We need the frame of a hand-held locking chain clamp, used outdoors, 10,000 a year. Datum: rear face on the screw's axis; x forward, y up.

- A 7/16-14 UNC screw enters along x. Its tip works from x = 14.5 to 44.4.
- A 5 mm link pushes on the tip with 6 kN. Its round foot, radius 5.5, has a 3 × 10 mm cross pin. The foot must slide, never drop out. The link slopes 15 to 37° downward.
- An 8 mm arm turns at (150, -0.5) on a 7 mm rivet with a 6 mm tail: 10.4 kN.
- Chain pins, 5.08 × 14 mm, hook in at (198.5, -6) and pull up and forward with 5.2 kN. The chain between their free ends is 8.9 mm wide.
- A lamp pin with a 14.6 mm saddle stands on top at x = 149.5, leaning back 5.5°: 450 N.
- A spring hooks on at (76.3, 1.6) and pulls forward.

The frame must guide a screw, trap a sliding foot and hold a chain, so I press one channel from 3 mm 16MnCr5 strip. This steel welds, and it takes a hard case at the claw.

The rear is curled into a 15.3 mm tube, seam-welded and tapped. Behind the open channel the edges curl in to a 6 mm slot: the link passes, but its 10 mm cross pin cannot. The foot is fed in where the channel is open, beyond x = 62.

The grip is 18 mm wide. Round the arm the cheeks close to 8.4 mm apart, 0.2 mm a side, and at the nose they open to 9 mm for the chain. Each cheek has a round-bottomed notch that opens down and rearward, so the pull seats the pin. It bears 2.6 kN on 5.08 × 2 mm, or 256 MPa.

The back slopes 5.5° to set the lamp pin's lean. The spring's lug is struck in from the back and leans rearward, so the hook is pulled toward its root.

CAD program (FreeCAD, mm):

```python
"""Fixed handle."""

from math import cos, radians, sin, tan
import FreeCAD as App
import Part
from FreeCAD import Vector

arm_pivot = (150, -0.5)
claw_seat = (198.5, -6)
arm_pivot_d = 7  # the arm's rivet bears toggle and chain together
shoulder = 0.5
seat_play = 0.1
side_play = 0.2
plate_t = 2
chain_play = 0.15
inner_half = plate_t + chain_play
chain_half = inner_half + plate_t
arm_t = 4
screw_d = 11.11
tap_drill = 9.3
frame_r, back_angle, back_knee = 9, 5.5, 85
tail_l, neck_x, neck_r, neck_end = 12, 15, 8.5, 19
frame_t, frame_flat, taper_end, claw_flare = 3, 0.25, 128, (165, 178)
tail_r, cheek_half, nose_half = tap_drill / 2 + frame_t, arm_t + side_play + frame_t, chain_half + 0.35 + frame_t
lip_y, lip_drop, open_y = -12, (22, 27), -22
lip_gap, lip_start, lip_end, lip_run_out = 6, 16, 52, 62
claw_r, claw_angle, claw_mouth, claw_lead, claw_hook = 2.9, 249, 34, 19.2, 15.3
frame_rear = [(-1, 25, 0), (-1, -11.6, 0)]
frame_edge = [(74, -11.6, 20), (90, -10, 40)]
frame_nose = [(206.5, -6.5, 5), (206, 1.5, 6), (192.5, 11, 15), (182, 25, 0)]
lug_root, lug_l, lug_w, lug_angle = (81.5, frame_r - 0.3), 10.5, 3, 63
frame_holes = [(arm_pivot, arm_pivot_d + seat_play, arm_pivot_d - 2 * shoulder + seat_play)]


def step(point, length, angle):
    return (point[0] + length * cos(radians(angle)), point[1] + length * sin(radians(angle)))


def back_at(x):
    return frame_r + max(x - back_knee, 0) * tan(radians(back_angle))


def rounded(*corners):
    """A face from corners (x, y, radius)."""
    points = [Vector(x, y, 0) for x, y, radius in corners]
    bends = []
    for i, point in enumerate(points):
        radius = corners[i][2]
        back = (points[i - 1] - point).normalize()
        ahead = (points[(i + 1) % len(points)] - point).normalize()
        half = back.getAngle(ahead) / 2
        reach = radius / tan(half)
        middle = point + (back + ahead).normalize() * (radius / sin(half) - radius)
        bends.append((point + back * reach, middle, point + ahead * reach))
    edges = []
    for i, (start, middle, end) in enumerate(bends):
        edges.append(Part.LineSegment(bends[i - 1][2], start).toShape())
        if corners[i][2]:
            edges.append(Part.Arc(start, middle, end).toShape())
    return Part.Face(Part.Wire(edges))


def trough(runs, wall=0):
    """The body that a pressed channel wraps; with a wall, the room inside it."""
    across = App.Rotation(Vector(1, 1, 1), 120)  # x to y, y to z, z to x
    bodies = []
    for run in runs:
        wires = []
        for x, back, far, half, corner in run:
            low, high, side, radius = far + wall, back - wall, half - wall, corner - wall
            section = rounded((low, -side, radius), (high, -side, radius), (high, side, radius), (low, side, radius))
            section.Placement = App.Placement(Vector(x, 0, 0), across)
            wires.append(section.OuterWire)
        bodies.append(Part.makeLoft(wires, True, False, False, 8))
    return bodies[0].multiFuse(bodies[1:])


def trimmed(form, side, holes):
    """A pressing, trimmed to its side view and pierced for its rivets."""
    part = form.common(side.translated(Vector(0, 0, -20)).extrude(Vector(0, 0, 40)))
    for centre, near, far in holes:
        part = part.cut(Part.makeCylinder(far / 2, 40, Vector(*centre, -20)))
        part = part.cut(Part.makeCylinder(near / 2, 20, Vector(*centre, 0)))
    return part


def channel(runs, wall):
    return trough(runs).cut(trough(runs, wall))


def frame_runs():
    """The fixed handle's sections, with the tail and the edges curled in."""
    stations = [(0, -tail_r, tail_r), (tail_l, -tail_r, tail_r), (neck_x, -neck_r, neck_r), (neck_end, -frame_r, frame_r), (lip_drop[0], -frame_r, frame_r),
                (lip_drop[1], lip_y, frame_r), (lip_end, lip_y, frame_r), (lip_run_out, open_y, frame_r), (back_knee, open_y, frame_r), (taper_end, open_y, cheek_half),
                (claw_flare[0], open_y, cheek_half), (claw_flare[1], open_y, nose_half), (212, open_y, nose_half)]
    stations = [(x, back_at(x) if x > neck_end else half, far, half, half - frame_flat) for x, far, half in stations]
    return [stations[:2], stations[1:4], *zip(stations[3:], stations[4:])]


def lug():
    blade = Part.makeBox(lug_l, frame_t, lug_w, Vector(-lug_l, -frame_t, -lug_w / 2))
    blade.rotate(Vector(0, 0, 0), Vector(0, 0, 1), lug_angle)
    blade.translate(Vector(*lug_root, 0))
    return blade


def frame_pressing(runs, rear):
    """The fixed handle's channel, with a notch in each cheek for a chain pin. rear: the outline of its rear end."""
    apex = step(claw_seat, -claw_r / sin(radians(claw_mouth / 2)), claw_angle)
    claw = [(*step(apex, claw_lead, claw_angle - claw_mouth / 2), 6), (*apex, claw_r), (*step(apex, claw_hook, claw_angle + claw_mouth / 2), 1.3)]
    pressing = trimmed(channel(runs, frame_t), rounded(*rear, *frame_edge, *claw, *frame_nose), frame_holes)
    # the spring's lug, struck in from the back
    window_h = 2 * frame_t + 1
    window = Part.makeBox(lug_l, window_h, lug_w, Vector(lug_root[0] - lug_l, lug_root[1] - window_h / 2, -lug_w / 2))
    pressing = pressing.cut(window).fuse(lug())
    # the thread in the tail
    return pressing.cut(Part.makeCylinder(screw_d / 2, neck_end, Vector(0, 0, 0), Vector(1, 0, 0)))


# the edges leave a slot for the link, and keep its foot in
slot_r = lip_gap / 2
slot_from, slot_to = lip_start + slot_r, lip_run_out - slot_r
link_slot = Part.Face(Part.Wire([
    Part.LineSegment(Vector(slot_from, 0, -slot_r), Vector(slot_to, 0, -slot_r)).toShape(),
    Part.Arc(Vector(slot_to, 0, -slot_r), Vector(lip_run_out, 0, 0), Vector(slot_to, 0, slot_r)).toShape(),
    Part.LineSegment(Vector(slot_to, 0, slot_r), Vector(slot_from, 0, slot_r)).toShape(),
    Part.Arc(Vector(slot_from, 0, slot_r), Vector(lip_start, 0, 0), Vector(slot_from, 0, -slot_r)).toShape(),
])).extrude(Vector(0, open_y, 0))

result = frame_pressing(frame_runs(), frame_rear).cut(link_slot).removeSplitter()
Part.show(result)
```
